- Where a drone's arm enters the body, rain can run in round the tube. This part closes that gap.
- Tube: 39.9 mm outside, smooth carbon fibre.
- Body: a flat wall 60 mm high, square to the tube but for 1° of mould draft. The tube passes at mid-height, with its axis at least 34 mm from either side edge, in a hole that opens to 42 mm at the face.
- A drain hole of 3 mm in the tube's underside, centred 25 mm outside the wall, must stay open.
- The part goes on from the tube's inner end before the arm is pushed into the body, and must stay put without attention.
- It carries no load, but lives in sun, rain and −20 to +40 °C.
- 1,800 a year.

A wall that leans by 1° and a round tube both have to be sealed by one piece, so it must give: EPDM rubber, which stands sun and frost, pressed in a closed mould.

The bore is 38.9 mm, 2.5% under the tube. That stretch seals on the tube and holds the collar in place without glue or a clip. The outside is 56 mm, so the face covers the 42 mm opening with 7 mm to spare all round and stays on the flat wall. Over that height the draft moves the wall by 1 mm, which the rubber takes up when the collar is pushed against it.

It is 19 mm long. The drain hole begins 23.5 mm from the wall, so 4.5 mm stays free. The outer end has a 3 mm chamfer.

Forty-four grooves, 1.1 mm deep, give fingers a grip for pushing it along the tube. They stop 2 mm short of the sealing face, which stays a full ring.

The model, in CadQuery:

```python
"""Root collar."""

import cadquery as cq

RUBBER_GRIP = 0.975
INNER_SEAT = 40
INNER_D = INNER_SEAT - 0.1
COLLAR_D, COLLAR_L, COLLAR_RIBS = 56, 19, 44


def make_root_collar():
    r, bore = COLLAR_D / 2, INNER_D / 2 * RUBBER_GRIP
    collar = (
        cq.Workplane("XY")
        .polyline([(0, bore), (0, r), (COLLAR_L - 3, r), (COLLAR_L, r - 3), (COLLAR_L, bore)])
        .close()
        .revolve(360, (0, 0, 0), (1, 0, 0))
    )
    grooves = (
        cq.Workplane("YZ")
        .workplane(offset=2)
        .polarArray(r, 0, 360, COLLAR_RIBS)
        .rect(2.2, 1.8)
        .extrude(COLLAR_L)
    )
    return collar.cut(grooves)


result = make_root_collar()
```
